- Two soft glass-fibre filter discs lie in a plastic column. This part clamps their edges so that no liquid slips round them.
- Heights start at the top of the rigid frit below the discs. The loose stack is 1.2 mm high and must be held at 0.95 mm round its edge.
- The column's bore is 6.8 mm up to 0.95. A 45° step opens it to 7.1 mm (+0.04/-0.05), straight up to 2.45. Above that it widens gently to 7.4 mm, and the part enters from there.
- In use, 600 µL stands on it at 14,000 g, about 2 MPa, pushing down. In a 45° rotor liquid must run off it.
- It touches the sample: salt buffers and ethanol, 4 to 40 °C, no glue or metal.
- Yearly need: 2,000,000.

With glue ruled out, the ring holds by its own press fit. Its outside is 7.2 mm in the 7.1 mm seat. With limits of +0.05/-0.04 it is between 0.02 and 0.2 mm tight, so it grips in every copy. A 0.2 mm chamfer at 45° leads it in and then lands on the column's step, which sets the 0.25 mm squeeze. Liquid pressure pushes it the same way.

The ring is 1.5 mm high, to use the whole straight seat. Its 5.8 mm bore leaves 26 mm² of filter open while the foot still clamps a band nearly 0.5 mm wide. Inside a 0.15 mm land, the top falls inward at 52°, steeper than the 45° liquid surface, so all but a trace drains.

It is injection moulded in clear medical PP. The bore has slight draft, opening to 5.85 mm at the foot, and the pin gate sits on the top, where a trace can't spoil the grip or the clamp.

The model, in CadQuery:

```python
"""Retaining ring, foot down: z = 0 is its foot, which sits 0.95 mm above the top of the frit."""

import cadquery as cq

SEAT_D = 7.1
POCKET_D = 6.8
RING_H = 1.5
RING_BORE, RING_FOOT_BORE, RING_TIGHT, RING_SLOPE, RING_LAND = 5.8, 5.85, 0.1, 0.7, 0.15
RING_D = SEAT_D + RING_TIGHT
RING_CHAMFER = (RING_D - POCKET_D) / 2

r, bore = RING_D / 2, RING_BORE / 2
ring = (
    cq.Workplane("XZ")
    # the chamfer lands on the column's step; the top slopes steeply inward, to drain in an angle rotor
    .polyline([
        (RING_FOOT_BORE / 2, 0), (r - RING_CHAMFER, 0), (r, RING_CHAMFER), (r, RING_H),
        (r - RING_LAND, RING_H), (bore, RING_H - RING_SLOPE),
    ])
    .close()
    .revolve(360, (0, 0, 0), (0, 1, 0))
)

result = ring
```
